Design the cover for a glass prism that stands on the outside of a pocket monocular's body. Heights are from the floor of the recess that the cover sits on.

- Prism: 13 mm wide, cut in plan to a round-ended outline of 29 x 13 mm, 25.8 mm long at the floor, ends sloping at 45 degrees to a 2 mm ridge at 11.9 mm. Nothing may touch the slopes.
- A 3 mm rubber pad on the ridge must end up 2.3 mm thick. It then pushes the cover up with about 13 N.
- Recess: round-ended, 32.8 x 15.6 mm, 0.7 mm deep.
- Two M1.6 screws with clips 3.5 mm wide hold the cover, 8.7 mm either side of its centre line, one of them 2.2 mm along. Notches 3.9 mm wide reach out to 11.1 mm.

In a bag it may be pushed sideways near the top with 50 N. Dust must stay out. 100,000 a year.

A closed shell in these numbers is a drawn part: 5052-H32 aluminium sheet, 0.5 mm thick, with a satin finish. The tent shape follows the prism and leaves about 2 mm of air over its slopes and 0.3 mm at its sides. The inside top is at 14.2 mm, which squeezes the pad to 2.3 mm. The upper edges have a 1.2 mm outside radius so the sheet can be drawn over them.

A narrow flange sits on the recess floor all round and shuts out dust. Two ears, trimmed from the same flange, run out under the clips. They are forked with 1.8 mm slots round the screws.

The ears are the weak place. 50 N at 13.5 mm height, over 16.4 mm from the far flange edge to the screw, lifts one ear with 41 N. The pad's 13 N, 7.7 mm from that edge, adds 6 N, which makes 47 N. I estimate that the ear starts to yield locally at about 41 N, so it may take a set under the full push, and this needs a test.

The model, in CadQuery:

```python
"""Prism cap. z = 0 is the face of the body, 0.7 mm above the floor of the recess."""

import math
import cadquery as cq

RECESS_DEPTH = 0.7
CAP_L, CAP_W, CAP_H, CAP_RIDGE, CAP_END = 31.8, 14.6, 14, 3.2, 1
CAP_T = 0.5
CAP_R = 1.2
FLANGE_W, FLANGE_R = 0.4, 0.3  # lies on the floor of the recess all round, and shuts dust out
EAR_OUT, EAR_SLOT, EAR_R = 1.2, 1.8, 0.3  # two forked ears of the flange, clamped under the clips
CLIP_W = 3.5
SCREW_OUT = 8.7
INNER_CLIP_X = 2.2  # one screw stands this far along, clear of a screw that comes from the other side of the body
CLIP_PLACES = [(0, SCREW_OUT), (INNER_CLIP_X, -SCREW_OUT)]


def cap_form(inset=0, size=2 * CAP_L):
    """The solid that lies inset under the cap's skin: a tent on a square slab."""
    slope = math.atan2(CAP_H - CAP_END, (CAP_L - CAP_RIDGE) / 2)
    base, top, ridge = CAP_T - RECESS_DEPTH - inset, CAP_H - inset, CAP_RIDGE / 2 - inset * math.tan(slope / 2)
    foot = ridge + (top - base) / math.tan(slope)
    tent = (
        cq.Workplane("XZ")
        .polyline([(-foot, base), (foot, base), (ridge, top), (-ridge, top)])
        .close()
        .extrude(CAP_W, both=True)
    )
    slab = cq.Workplane("XY", origin=(0, 0, base - CAP_H)).box(size, size, CAP_H, centered=(True, True, False))
    rim = cq.selectors.BoxSelector(
        (-CAP_L / 2, -CAP_W / 2, base - 0.01), (CAP_L / 2, CAP_W / 2, base + 0.01)
    )
    return (
        cq.Workplane("XY", origin=(0, 0, base))
        .slot2D(CAP_L - 2 * inset, CAP_W - 2 * inset)
        .extrude(CAP_H - base)
        .intersect(tent)
        .edges()
        .filter(lambda edge: edge.BoundingBox().zmin > 0)
        .fillet(CAP_R - inset)
        .union(slab)
        .edges(rim)
        .fillet(FLANGE_R + inset)
    )


# the flange as it is trimmed
trim = (
    cq.Workplane("XY", origin=(0, 0, -RECESS_DEPTH))
    .slot2D(CAP_L + 2 * FLANGE_W, CAP_W + 2 * FLANGE_W)
    .extrude(2 * CAP_H, both=True)
    .pushPoints(CLIP_PLACES)
    .rect(CLIP_W, 2 * EAR_OUT)
    .extrude(2 * CAP_H, both=True)
    .edges("|Z")
    .filter(lambda edge: abs(edge.Center().x) < 2 * CLIP_W)
    .fillet(EAR_R)
)
ear_slots = (
    cq.Workplane("XY", origin=(0, 0, -RECESS_DEPTH))
    .pushPoints([(x, y + math.copysign(EAR_OUT, y)) for x, y in CLIP_PLACES])
    .slot2D(2 * EAR_OUT + EAR_SLOT, EAR_SLOT, 90)
    .extrude(2 * CAP_H, both=True)
)

result = cap_form().cut(cap_form(CAP_T)).intersect(trim.cut(ear_slots))
```
